A glass cube, 20 mm on each side and 20 g in mass, stands in a shallow nest and has to be pressed down from above.

Your part reaches over it from two pillars, each 7 mm across. Measured from the cube's upright axis, the pillars stand 24 and 36 mm out on one line, and their flat tops are 25 mm above the cube's top face. An M3 screw comes down through each pillar. On the cube's axis, an M4 set screw with a nylon tip does the pressing, by hand, with 20 N at most. Its thread is in your part.

Don't reach more than 10 mm past the axis, so that the cube can be seen. Dry indoor use; two a year.

Twenty newtons is a hundred times the cube's weight, and still a small load for metal. A flat bar of 6061 is enough, 46 mm long, 10 mm wide and 4 mm thick.

The weakest place is the first screw hole, 24 mm from the load. There 6.6 mm of width is left, so the stress is at most 20 × 24 / 17.6 = 27 MPa. The thickness also gives the M4 set screw more than five turns of thread.

Both pillar holes are 3.4 mm. Two of them on one line keep the bar from swinging off the cube's axis when the set screw is turned. The tip ends 5 mm past that axis, and the corners are rounded to 3 mm. It is milled from bar, with all three holes drilled from the same side.

CAD program (CadQuery, mm):

```python
"""Clamp arm."""

import cadquery as cq

CLEAR = {3: 3.4, 4: 4.5, 5: 5.5, 6: 6.6, 8: 9, 10: 11}  # ISO 273 clearance holes
ARM_PILLARS = (24, 36)
ARM_W = 10
ARM_T = 4

result = (
    cq.Workplane("XY")
    .box(ARM_PILLARS[1] + ARM_W, ARM_W, ARM_T, centered=(False, True, False))
    .translate((-ARM_W / 2, 0, 0))
    .edges("|Z")
    .fillet(3)
    .cut(
        cq.Workplane("XY")
        .pushPoints([(x, 0) for x in ARM_PILLARS])
        .circle(CLEAR[3] / 2)
        .extrude(ARM_T)
    )
    # Threads at their major diameter
    .cut(cq.Workplane("XY").circle(4 / 2).extrude(ARM_T))
)
```
